- Internal gear that turns a wheel's aluminium shell. It must run five times slower than the pinions inside it.
- Datum: a shoulder in the shell, 98 mm in bore. In front of it lies the gear's seat, 100 mm in bore and 8 mm long.
- Pinions: three, 18 teeth, module 0.8, 20 degrees, profile shift +0.3, tips 16.5 mm across. Their axes lie 28.8 mm from the wheel's. They reach from 8.9 mm in front of the shoulder to 1.1 mm behind it.
- Larger gears turn from 1.1 mm behind the shoulder, out to a radius of 47.6 mm.
- At assembly a disc 70 mm across passes through the gear.
- Peak torque 36 N m, either way. One pinion may carry all of it.
- The shell reaches about 72 C. Greased, sealed in.
- 1,000 needed each year.

Five times 18 gives 90 teeth, and (90 - 18) x 0.8 / 2 is the 28.8 mm asked for. The same +0.3 shift as the pinions' keeps its tips clear of their roots. It also opens the tips to 70.9 mm, so the 70 mm disc passes.

One pinion at peak puts 36 / 0.036 = 1,000 N on a tooth. The gear is therefore 42CrMo4 with hardened teeth, 8 mm wide. It is turned from tube and broached straight through.

The outside is 100.08 mm, a press fit of 0.08. Aluminium grows more than steel: at 72 C the fit loses about 100 x 11e-6 x 52 = 0.06 mm. Friction alone then cannot be trusted, so a 3.5 mm band at the front has a straight knurl, 0.2 mm high, to bite into the shell. A groove 1.1 mm wide parts it from a ground land, which centres the gear. The gear ends flush with the shoulder, 1.1 mm clear of the larger gears.

The part in FreeCAD (millimetres):

```python
"""Ring gear. Its teeth are hardened, so that one planet alone may carry the peak torque. The knurl is not drawn.

The origin is the wheel's middle, on its axis. The shell's shoulder lies at z = -15.5, and the front is toward -z."""

import math
import FreeCAD as App
import Part
from FreeCAD import Vector

RING_SEAT = 100
MODULE, PRESSURE_ANGLE, THINNING, RING_THINNING = 0.8, 20, 0.04, 0.08
RING_TEETH = 90
SHIFT = 0.3  # of pinion and ring, so that the ring's tips clear the pinion's roots
PINION_W = 10
RING_W = 8
RING_PRESS = 0.08
RING_KNURL_W = 3.5
RING_RELIEF_W, RING_RELIEF_DEPTH = 1.1, 0.4  # between the knurl and the ground land that centres the ring
RING_GAP = 1.1  # to the planet wheels
CARRIER_T = 7
CARRIER_Z = -32
THRUST_T = 0.5
PLANET_PLAY = 0.1
CARRIER_FACE = CARRIER_Z + CARRIER_T
PINION_Z = CARRIER_FACE + THRUST_T + PLANET_PLAY
WHEEL_Z = PINION_Z + PINION_W
RING_END = WHEEL_Z - RING_GAP
RING_Z = RING_END - RING_W


def polar(r, degrees):
    return Vector(r * math.cos(math.radians(degrees)), r * math.sin(math.radians(degrees)), 0)


def chamfered(corners):
    """The points of a turned outline. A corner is (r, z), or (r, z, chamfer)."""
    points = []
    for before, corner, after in zip(corners[-1:] + corners[:-1], corners, corners[1:] + corners[:1]):
        if len(corner) == 2:
            points.append(corner)
            continue
        for other in (before, after):
            share = corner[2] / math.dist(corner[:2], other[:2])
            points.append((corner[0] + share * (other[0] - corner[0]), corner[1] + share * (other[1] - corner[1])))
    return points


def half_section(corners):
    points = [Vector(r, 0, z) for r, z in chamfered(corners)]
    return Part.Face(Part.makePolygon(points + points[:1]))


def band(inner, outer, start, end):
    """The half section of a ring."""
    return half_section([(inner, start), (outer, start), (outer, end), (inner, end)])


def gear_radii(teeth, shift=0.0, internal=False):
    """The least and the greatest radius of a gear's teeth."""
    middle = MODULE * (teeth / 2 + shift)
    return (middle - MODULE, middle + 1.25 * MODULE) if internal else (middle - 1.25 * MODULE, middle + MODULE)


def flank(teeth, shift=0.0, internal=False):
    """Five points (radius, degrees from the middle) on the involute of a tooth, or of a gap in an internal gear."""
    alpha, pitch = math.radians(PRESSURE_ANGLE), MODULE * teeth / 2
    base, (low, high) = pitch * math.cos(alpha), gear_radii(teeth, shift, internal)
    thickness = MODULE * (math.pi / 2 + 2 * shift * math.tan(alpha)) + (RING_THINNING if internal else -THINNING)
    start = max(low, base)
    radii = [start + (high - start) * share for share in (0, 0.15, 0.4, 0.7, 1)]
    return [(r, math.degrees(thickness / (2 * pitch) + math.tan(alpha) - alpha - math.tan(math.acos(base / r)) + math.acos(base / r))) for r in radii]


def spline(points):
    curve = Part.BSplineCurve()
    curve.interpolate(points)
    return curve.toShape()


def gear(teeth, shift=0.0, internal=False):
    """A spur gear's outline with a tooth on +x; for an internal gear, the opening, with a gap on +x."""
    side, low, step = flank(teeth, shift, internal), gear_radii(teeth, shift, internal)[0], 360 / teeth
    edges = []
    for k in range(teeth):
        middle = step * k
        rise, fall = [[polar(r, middle + way * a) for r, a in side] for way in (-1, 1)]
        feet = [polar(low, middle + a) for a in (-side[0][1], side[0][1], step / 2, step - side[0][1])]
        if side[0][0] > low:
            edges.append(Part.LineSegment(feet[0], rise[0]).toShape())
        edges.append(spline(rise))
        edges.append(Part.Arc(rise[-1], polar(side[-1][0], middle), fall[-1]).toShape())
        edges.append(spline(fall))
        if side[0][0] > low:
            edges.append(Part.LineSegment(fall[0], feet[1]).toShape())
        edges.append(Part.Arc(*feet[1:]).toShape())
    return Part.Face(Part.Wire(edges))


RING_R = (RING_SEAT + RING_PRESS) / 2
RING_RELIEF_Z = RING_Z + RING_KNURL_W
RING_GEAR = [(0, RING_Z), (RING_R, RING_Z, 0.3), (RING_R, RING_END, 0.4), (0, RING_END)]

ring = half_section(RING_GEAR).revolve(Vector(0, 0, 0), Vector(0, 0, 1), 360)
relief = band(RING_R - RING_RELIEF_DEPTH, RING_R + 1, RING_RELIEF_Z, RING_RELIEF_Z + RING_RELIEF_W)
ring = ring.cut(relief.revolve(Vector(0, 0, 0), Vector(0, 0, 1), 360))
opening = gear(RING_TEETH, SHIFT, internal=True).translated(Vector(0, 0, RING_Z))
ring = ring.cut(opening.extrude(Vector(0, 0, RING_W)))

result = ring
Part.show(result)
```
